- A mower's front flap may swing outward but not in towards the blades. One of these parts at each end holds it, against a foot or a stump.
- Datum: x forward, y outward from the centreline, z up from the ground.
- Flap: 2 mm sheet, closed with its rear face at x 387, reaching to y 278. Its lower edge is folded back; the bend ends at z 28.
- Support: the deck's skirt, 3 mm steel, inner face at y 281.
- Load: 1,900 N rearward, the tracks' peak push, which a stump near one side can put on one part alone.
- Wet grass and stones fly past.
- 1,200 a year.

The part is a short bracket standing in from the skirt, loaded across its thickness. It is S235, so that it can be welded to the skirt, and flat, so laser cutting is enough.

It stands in 18 mm and so overlaps the flap's end by 15 mm, which allows for side play. It covers z 30 to 60, just above the flap's bend, where the folded edge makes the flap stiffest.

Thickness follows from the load. At the root the section is 30 x 6 mm, or 180 mm³. With the whole 1,900 N at the tip, the stress is 1,900 × 18 / 180 = 190 MPa, below the 235 MPa yield. At 5 mm it would be 274 MPa and the part would bend. The two free corners have 4 mm radii. The shape is symmetrical, so it fits both sides.

The part in OpenSCAD (millimetres):

```openscad
// Flap stop. Welded inside each skirt behind the front flap, so that a foot can't push it in.
//
// Drawn flat: x runs inward from the skirt's inner face, y upward and z through the thickness.
// The origin is the middle of the welded edge, which on the mower lies at x 384, y 281, z 45.

$fn = 96;

flap_stop = [18, 30, 6];
corner_radius = 4;

module outline(w, h, r) {
    hull() {
        translate([0, -h / 2])
            square([w - r, h]);
        for (side = [-1, 1])
            translate([w - r, side * (h / 2 - r)])
                circle(r);
    }
}

linear_extrude(flap_stop[2], center = true)
    outline(flap_stop[0], flap_stop[1], corner_radius);
```
